Seven manual pipettes hang from this part, which a finger turns to bring one forward. Each weighs up to 130 g and has a handle 20 to 22 mm wide under a shoulder 30 to 34 mm wide. They go in from the side and must need a lift of 4 mm or more to come out.

It turns on a fixed vertical steel journal. Heights start at the top of a PTFE washer, 16 mm across, on which it rests. The journal measures 8.14 mm there and tapers evenly to 7.61 at height 30.5. A fixed retaining face, 11 mm across, lies at height 31; 0.3 to 0.7 mm of play must remain under it. A 19 mm column ends 4.1 mm below the washer's top.

Stay within 100 mm of the axis. Somebody may lean on one place with 50 N. Starting force at the rim: at most 0.5 N. Wiped with ethanol and bleach. Yearly need: 5,000.

Seven equal places and daily ethanol suit one polypropylene injection moulding with a straight pull. It is 150 mm across, with seven arms and a 23 mm slot between each pair. The slots narrow to an 8 mm end radius, which stops a 20 mm handle 43 mm out, where 34 mm shoulders still clear each other. The arms fall 8° toward the hub, and a 5.5 mm lip on each holds the shoulder in.

The hub is 30.5 mm high, which leaves 0.5 mm under the retaining face. Its bore runs from 7.8 mm at the top to 8.3 at the bottom. That is the draft the core needs, and it matches the journal with about 0.2 mm of play.

For the leaning hand the arms are cored from below to 2.5 mm walls, and fourteen ribs tie them and the slot ends to a 12.4 mm bearing sleeve. At 1.5 mm, thickening to about 70% of the wall at the root, the ribs may show faint sink marks.

CAD program (CadQuery, mm):

```python
"""Head."""

import math
import cadquery as cq

WALL, DRAFT, CORE_DRAFT, INNER_ROUND, CORE_TIP = 2.5, 1, 0.5, 0.7, 1  # mouldings
ARMS = 7
HEAD_R, RIM_Z, RIM_H, DISH = 75, 9, 18.5, 8
LIP_H, LIP_T, LIP_LEAN, LIP_BLEND, LIP_ROUND = 5.5, 2.8, 20, 3, 1.2
SLOT_W, SLOT_KNEE, SLOT_BLEND, SLOT_END, SLOT_END_R = 23, 50, 20, 33, 8
ARM_CORNER, INNER_CORNER, ARM_ROUND = 2, 1.5, 1
HUB_H, HUB_D, HUB_FOOT_R, HUB_BLEND = 30.5, 11.5, 16.5, 12
BORE_D, SLEEVE_D, SLEEVE_H = 7.8, 12.4, 23.5  # bearing sleeve
RIB_T, RIB_L, RIB_Z = 1.5, 50, 0.3  # ribs run from it along each arm and to the end of each slot


def tan(degrees):
    return math.tan(math.radians(degrees))


def nearest(point):
    return cq.NearestToPointSelector(point.toTuple())


def head_underside(r):
    """Height of the arms' lower edges at radius r."""
    return RIM_Z - (HEAD_R - r) * tan(DISH)


def head_plan(inset):
    """The seven arms from above; a slot widens from its round end to the knee, and runs on parallel."""
    run, side, end_r = SLOT_KNEE - SLOT_END, SLOT_W / 2 + inset, SLOT_END_R + inset
    spread = math.atan2(SLOT_W / 2, run) - math.asin(SLOT_END_R / math.hypot(SLOT_W / 2, run))
    x, y = SLOT_END - end_r * math.sin(spread), end_r * math.cos(spread)
    knee = x + (side - y) / math.tan(spread)
    blend = (SLOT_BLEND + inset) * math.tan(spread / 2)
    blend_x, blend_y = knee - blend * math.cos(spread), side - blend * math.sin(spread)
    slot = (
        cq.Workplane("XY")
        .moveTo(HEAD_R + 1, -side)
        .lineTo(knee + blend, -side)
        .tangentArcPoint((blend_x, -blend_y), relative=False)
        .lineTo(x, -y)
        .threePointArc((SLOT_END - end_r, 0), (x, y))
        .lineTo(blend_x, blend_y)
        .tangentArcPoint((knee + blend, side), relative=False)
        .lineTo(HEAD_R + 1, side)
        .close()
    )
    plan = (
        cq.Sketch()
        .circle(HEAD_R - inset)
        .parray(0, 0, 360, ARMS)
        .face(slot.val(), mode="s")
        .reset()
        .vertices()
        .filter(lambda v: v.Center().Length > HEAD_R - inset - 1)
        .fillet(INNER_CORNER if inset else ARM_CORNER)
        .reset()
    )
    return plan.moved(cq.Location((0, 0, 0), (0, 0, 1), 180 / ARMS))  # an arm on +x


def arm_edges(body):
    """The upper edges of the arms' drafted walls."""
    walls = [f for f in body.faces().vals() if abs(f.normalAt().z - math.sin(math.radians(DRAFT))) < 0.001]
    edges = [e for wall in walls for e in wall.Edges()]
    upper = [e for e in edges if e.Center().z > RIM_Z + 1]
    return [e for e in upper if sum(e.isSame(other) for other in upper) == 1]


low, out = head_underside(0), HEAD_R + 1
lip = cq.Vector(HEAD_R - LIP_T, RIM_Z + RIM_H)
root = lip - cq.Vector(LIP_H * tan(LIP_LEAN), LIP_H)
foot = cq.Vector(HUB_FOOT_R, root.y - (root.x - HUB_FOOT_R) * tan(DISH))

# cored from below, round a ribbed sleeve
under_foot, under_root = foot - cq.Vector(0.6 * WALL, WALL), root - cq.Vector(0, WALL)
sleeve_top = cq.Vector(SLEEVE_D / 2 + SLEEVE_H * tan(CORE_DRAFT), SLEEVE_H)
profile = (
    cq.Sketch()
    .polygon([
        (0, low), (out, low), (out, root.y + WALL / 2), under_root, under_foot,
        sleeve_top + cq.Vector(CORE_TIP, 0), sleeve_top, (SLEEVE_D / 2, 0), (0, 0), (0, low),
    ])
    .vertices(nearest(under_foot)).fillet(HUB_BLEND + WALL).reset()
    .vertices(nearest(under_root)).fillet(LIP_BLEND + WALL).reset()
)
room = cq.Workplane("XZ").placeSketch(profile).revolve(360, (0, 0, 0), (0, 1, 0))
room = room.intersect(
    cq.Workplane("XY", origin=(0, 0, low)).placeSketch(head_plan(WALL)).extrude(HUB_H - low, taper=DRAFT)
)
room = room.newObject(arm_edges(room)).fillet(INNER_ROUND)
rib_growth = 2 * SLEEVE_H * tan(CORE_DRAFT)
rib = (
    cq.Workplane("XY", origin=(BORE_D / 2 + RIB_L / 2, 0, RIB_Z))
    .rect(RIB_L, RIB_T)
    .workplane(offset=SLEEVE_H)
    .rect(RIB_L + rib_growth, RIB_T + rib_growth)
    .loft(ruled=True)
)
for i in range(2 * ARMS):
    room = room.cut(rib.rotate((0, 0, 0), (0, 0, 1), i * 180 / ARMS))

profile = (
    cq.Sketch()
    .polygon([
        (0, low), (out, head_underside(out)), (out, lip.y), lip, root, foot,
        (HUB_D / 2, HUB_H), (0, HUB_H), (0, low),
    ])
    .vertices(nearest(foot)).fillet(HUB_BLEND).reset()
    .vertices(nearest(root)).fillet(LIP_BLEND).reset()
    .vertices(nearest(lip)).fillet(LIP_ROUND).reset()
    .vertices(nearest(cq.Vector(HUB_D / 2, HUB_H))).fillet(ARM_ROUND).reset()
)
head = cq.Workplane("XZ").placeSketch(profile).revolve(360, (0, 0, 0), (0, 1, 0))
head = head.intersect(
    cq.Workplane("XY", origin=(0, 0, low)).placeSketch(head_plan(0)).extrude(HUB_H - low, taper=DRAFT)
)
head = head.newObject(arm_edges(head)).fillet(ARM_ROUND)
bore = cq.Workplane(obj=cq.Solid.makeCone(BORE_D / 2 + HUB_H * tan(CORE_DRAFT), BORE_D / 2, HUB_H))
head = head.cut(room).cut(bore)

result = head
```
